The lower eye of a camera car's shock absorber connects its piston rod to the suspension arm. From the centre of the eye, the underside of the spring's seat is 26.2 mm up the rod, and the rod's M4 thread reaches 14 mm below that face. The eye turns on a fixed steel sleeve, 6 mm outside and 10.3 mm long, between two faces 10.4 mm apart. It swings up to about 18° with each bump, unlubricated and in road dirt. A kerb strike presses it with 280 N. Eight go into each car, so 800 are wanted every year.

At 800 a year this is a natural moulding, and PA6-GF30 turns on a steel sleeve without grease. One slide forms the hole for the rod, which is then tapped M4.

The eye is 10 mm wide, 0.3 mm less than the sleeve, so the sleeve can be clamped while the eye stays free. Its bore is 6.2 mm and the ring round it is 2.9 mm thick.

The shank is 11.6 mm across where it meets the spring seat and ends exactly at 26.2 mm, and the spring presses the seat down on it. The thread is 15.5 mm deep, which lets the rod's 14 mm go fully home before it bottoms.

Near the eye the shank narrows to 8.4 mm. With the 3.3 mm core hole this is the smallest section, about 47 mm², and 280 N gives only 6 MPa there.

CAD program (FreeCAD, mm):

```python
"""Rod end."""

import math
import FreeCAD as App
import Part
from FreeCAD import Vector

X = Vector(1, 0, 0)
Z = Vector(0, 0, 1)
PITCH = {3: 0.5, 4: 0.7, 5: 0.8, 6: 1.0, 8: 1.25, 10: 1.5}
RUNNING = 0.2
DRAFT = 1
LOWER_IN, LOWER_OUT = (32, 77), (165, 56)
SHOCK_TOP = (68, 208)
SHOCK_LEVER = 81  # along the lower wishbone
SHOCK_BUMP = 22
LOWER_LENGTH = math.dist(LOWER_IN, LOWER_OUT)
SHOCK_FOOT = tuple(a + (b - a) * SHOCK_LEVER / LOWER_LENGTH for a, b in zip(LOWER_IN, LOWER_OUT))
SHOCK_LENGTH = math.dist(SHOCK_TOP, SHOCK_FOOT)
EYE_WIDE = 10
EYE_SLEEVE = (4.1, 6, EYE_WIDE + 0.3)  # the lower eye turns on it, and the shock screw clamps it: bore, outside, length
NOSE_Z = -86
BUMP_STOP, SEAT_FACE = (4.8, 13, 5), 11  # rubber: bore, outside, height; spring and rubber stand on the seat's face
SEAT_Z = NOSE_Z - SHOCK_BUMP - BUMP_STOP[2] - SEAT_FACE
ROD_END_LENGTH, ROD_THREAD = SHOCK_LENGTH + SEAT_Z, 14


def post(at, along, d, length):
    """A round boss, or the tool for a flat-bottomed hole."""
    return Part.makeCylinder(d / 2, length, Vector(*at), along)


# the shank's half profile, with both ends of its slope rounded
radius = 2
slope = math.atan2(5.8 - 4.2, 12 - 8)
t = radius * math.tan(slope / 2)  # from a corner to where its round begins
dx, dy = t * math.cos(slope), t * math.sin(slope)
mx, my = radius * math.sin(slope / 2), radius * math.cos(slope / 2)

a = Vector(3, 0, 0)
b = Vector(ROD_END_LENGTH, 0, 0)
c = Vector(ROD_END_LENGTH, 5.8, 0)
d = Vector(12 + t, 5.8, 0)
e = Vector(12 - dx, 5.8 - dy, 0)
f = Vector(8 + dx, 4.2 + dy, 0)
g = Vector(8 - t, 4.2, 0)
h = Vector(3, 4.2, 0)
profile = Part.Wire([
    Part.LineSegment(a, b).toShape(),
    Part.LineSegment(b, c).toShape(),
    Part.LineSegment(c, d).toShape(),
    Part.Arc(d, Vector(12 + t - mx, 5.8 - radius + my, 0), e).toShape(),
    Part.LineSegment(e, f).toShape(),
    Part.Arc(f, Vector(8 - t + mx, 4.2 + radius - my, 0), g).toShape(),
    Part.LineSegment(g, h).toShape(),
    Part.LineSegment(h, a).toShape(),
])
shank = Part.Face(profile).revolve(Vector(0, 0, 0), X, 360)

# the eye, drafted both ways from its middle
eye_end = 6 - EYE_WIDE / 2 * math.tan(math.radians(DRAFT))
eye_top = Part.makeCone(6, eye_end, EYE_WIDE / 2, Vector(0, 0, 0), Z)
eye_bottom = Part.makeCone(eye_end, 6, EYE_WIDE / 2, Vector(0, 0, -EYE_WIDE / 2), Z)

end = eye_top.fuse([eye_bottom, shank]).removeSplitter()
end = end.cut(post((ROD_END_LENGTH, 0, 0), -X, 4, ROD_THREAD + 1.5))
end = end.cut(post((ROD_END_LENGTH, 0, 0), -X, 4 - PITCH[4], ROD_THREAD + 6))
end = end.cut(post((0, 0, -EYE_WIDE), Z, EYE_SLEEVE[1] + RUNNING, 2 * EYE_WIDE))

result = end.removeSplitter()
Part.show(result)
```
